- The rubbing piece that limits a gramophone's speed: a brass disc moves against it and is braked.
- The disc is 36 mm in diameter, with a 10 mm neck at its centre, and turns at 936 rpm.
- The pad is fixed to the flat side of an arm, 8 mm high there. Its centre is 14 mm from the disc's axis.
- With the disc at rest, the arm's face is 4.7 mm from it. The disc must travel 1.7 mm before it touches.
- The arm swings by 7 degrees each way to set the speed, which tilts the pad.
- Drag is up to 0.6 N. It must run quietly, hold oil and be cheap to renew.
- 400 a year.

Felt suits all of this: it soaks up oil, rubs without squealing and gives a little when the arm tilts. A hard pad would meet the disc on one edge.

The thickness follows from the gap, 4.7 - 1.7 = 3 mm. I make the pad a 7 mm disc, which stays within the arm's 8 mm face. With the arm centred it covers radii from 10.5 to 17.5 mm on the brass, clear of the neck and just inside the 18 mm edge. The work turned into heat is small: 0.6 N at 1.4 m/s is under 1 W.

It is die-cut from sheet felt and glued on, so a repairer can cut and fit another.

CAD program (FreeCAD, mm):

```python
"""Felt pad."""

import FreeCAD as App
import Part
from FreeCAD import Vector

PAD_D = 7
PAD_T = 3

result = Part.makeCylinder(PAD_D / 2, PAD_T)
Part.show(result)
```
